A robot's 2 kg head nods on two pins, one at each side of its neck. One of these pieces at each side joins pin and head; it also limits the nod. The yearly need is 60.

Datum: the tilt axis, and the plane of this piece's inner face, 3 mm outside the neck's yoke.
- Pin: 8 mm. A bought hub with four M3 screws on a 24 mm circle grips it, against the outer face.
- Head: a flat wall 37 mm in front of the axis. Two screws of 3.5 mm, 23 mm outboard of the datum plane, 18 mm above and below the axis.
- Stop: a fixed 8 mm steel sleeve on the yoke, 46 mm behind the axis and 1.5° above level. It passes the datum plane by 5 mm.
- The head may tilt 7° up and 10° down.
- A child leans on the crown: 100 N down, 55 mm behind the axis, shared by two brackets.

A cheek beside the yoke and a flange against the head's wall make an L, so the piece is laser cut and bent once from 3 mm 5052 aluminium, which bends well.

The stop is a curved slot round the steel sleeve. It is 8.6 mm wide at 46 mm radius, and its ends let the head move 8.5° to each side of its middle position: 7° up and 10° down. The lean gives 5.5 N m, so 120 N at that radius even if one bracket takes it all.

The flange is 56 mm high and holds the head with two screws, 36 mm apart. The lean acts 92 mm behind it, which is 4.6 N m for each bracket and 128 N at each screw. That bends half of the flange, 28 x 3 mm, over 20 mm: about 61 MPa, well under the sheet's yield.

The hub's four M3 threads are tapped in the cheek. Behind the axis the cheek narrows to 34 mm.

The model, in FreeCAD:

```python
"""Head bracket. Its cheek lies on z = 0 about the tilt axis, with x to the rear; its flange takes the head shell, and the ends of its slot are the head's stops."""

import math
import FreeCAD as App
import Part
from FreeCAD import Vector


def sin(degrees):
    return math.sin(math.radians(degrees))


def cos(degrees):
    return math.cos(math.radians(degrees))


def square(x, y):
    """Four places, mirrored about both axes."""
    return [(x, y), (-x, y), (-x, -y), (x, -y)]


def around(radius, *angles):
    return [(radius * cos(a), radius * sin(a)) for a in angles]


def bolts(circle, turn=0):
    """Four holes on a pitch circle."""
    return around(circle / 2, *[turn + a for a in (45, 135, 225, 315)])


SHEET = 3  # brackets and plates
CLEAR = {2.2: 2.7, 2.9: 3.4, 3: 3.4, 3.5: 4, 4: 4.5, 5: 5.5, 6: 6.6, 8: 9}  # clearance holes
TILT_RANGE = (-7, 10)
TILT_STOP_R, TILT_STOP, TILT_SLOT_W = 46, (4.3, 8, 8), 8.6  # a steel sleeve on each cheek of the yoke runs in a slot of the head's bracket
TILT_HUB_PCD = 24
TILT_PIN_D = 8
CHEEK_X = 41
CROSSBAR_Y = -37
CROSSBAR_H = 56
HEAD_SCREWS = square(64, 18)
FAR = 600  # a cut that goes right through


def pins(places, d, z0, z1):
    """Round bosses or holes from z0 to z1, at places."""
    return [Part.makeCylinder(d / 2, abs(z1 - z0), Vector(x, y, min(z0, z1))) for x, y in places]


def rod(d, z0, z1):
    return pins([(0, 0)], d, z0, z1)


def rounded(corners):
    """A polygon's face, from its corners and their radii."""
    bends = []
    for k, (p, r) in enumerate(corners):
        a = (corners[k - 1][0] - p).normalize()
        b = (corners[(k + 1) % len(corners)][0] - p).normalize()
        angle = a.getAngle(b) / 2
        reach = r / math.tan(angle)
        middle = p + (a + b).normalize() * (r / math.sin(angle) - r)
        bends.append((p + a * reach, middle, p + b * reach))
    edges = []
    for k, (start, middle, end) in enumerate(bends):
        edges.append(Part.LineSegment(bends[k - 1][2], start).toShape())
        if corners[k][1] > 0:
            edges.append(Part.Arc(start, middle, end).toShape())
    return Part.Face(Part.Wire(edges))


def folded(path, t):
    """The section of a sheet piece with a square bend of inside radius t, from the corners of its centre line."""
    (x, top), (_, z), (end, _) = path
    return rounded([
        (Vector(x - t / 2, 0, top), 0),
        (Vector(x - t / 2, 0, z - t / 2), 2 * t),
        (Vector(end, 0, z - t / 2), 0),
        (Vector(end, 0, z + t / 2), 0),
        (Vector(x + t / 2, 0, z + t / 2), t),
        (Vector(x + t / 2, 0, top), 0),
    ])


def slot_arc(radius, sweep, width):
    """A round-ended slot about the origin, to sweep degrees each side of x."""
    outer = [Vector(x, y, 0) for x, y in around(radius + width / 2, -sweep, 0, sweep)]
    inner = [Vector(x, y, 0) for x, y in around(radius - width / 2, -sweep, 0, sweep)]
    tip_x = radius * cos(sweep) - width / 2 * sin(sweep)
    tip_y = radius * sin(sweep) + width / 2 * cos(sweep)
    arcs = [
        Part.Arc(*outer),
        Part.Arc(outer[2], Vector(tip_x, tip_y, 0), inner[2]),
        Part.Arc(inner[2], inner[1], inner[0]),
        Part.Arc(inner[0], Vector(tip_x, -tip_y, 0), outer[0]),
    ]
    return Part.Face(Part.Wire([arc.toShape() for arc in arcs]))


HEAD_BRACKET_PATH = [(CROSSBAR_Y + SHEET / 2, HEAD_SCREWS[0][0] + 10 - CHEEK_X), (CROSSBAR_Y + SHEET / 2, SHEET / 2), (TILT_STOP_R + 10, SHEET / 2)]
TILT_SLOT_SWEEP = (TILT_RANGE[1] - TILT_RANGE[0]) / 2 - math.degrees((TILT_SLOT_W - TILT_STOP[1]) / 2 / TILT_STOP_R)

half, tail = CROSSBAR_H / 2, HEAD_BRACKET_PATH[-1][0]
top = HEAD_BRACKET_PATH[0][1]

section = folded(HEAD_BRACKET_PATH, SHEET).translated(Vector(0, -half, 0))
bracket = section.extrude(Vector(0, CROSSBAR_H, 0))
corners = [e for e in bracket.Edges
           if abs(e.CenterOfMass.z - top) < 0.01 and abs(abs(e.CenterOfMass.y) - half) < 0.01]
bracket = bracket.makeFillet(5, corners)

cheek = rounded([
    (Vector(CROSSBAR_Y, -half, 0), 0),
    (Vector(0, -half, 0), 0),
    (Vector(tail, -17, 0), 8),
    (Vector(tail, 17, 0), 8),
    (Vector(0, half, 0), 0),
    (Vector(CROSSBAR_Y, half, 0), 0),
])
bracket = bracket.common(cheek.extrude(Vector(0, 0, FAR)))

holes = [slot_arc(TILT_STOP_R, TILT_SLOT_SWEEP, TILT_SLOT_W).extrude(Vector(0, 0, SHEET))]
holes += rod(TILT_PIN_D + 0.2, 0, SHEET)
holes += pins(bolts(TILT_HUB_PCD), 3, 0, SHEET)  # tapped
holes += [Part.makeCylinder(CLEAR[3.5] / 2, -CROSSBAR_Y, Vector(CROSSBAR_Y, z, x - CHEEK_X), Vector(1, 0, 0))
          for x, z in HEAD_SCREWS if x > 0]
for hole in holes:
    bracket = bracket.cut(hole)

result = bracket.removeSplitter()
Part.show(result)
```
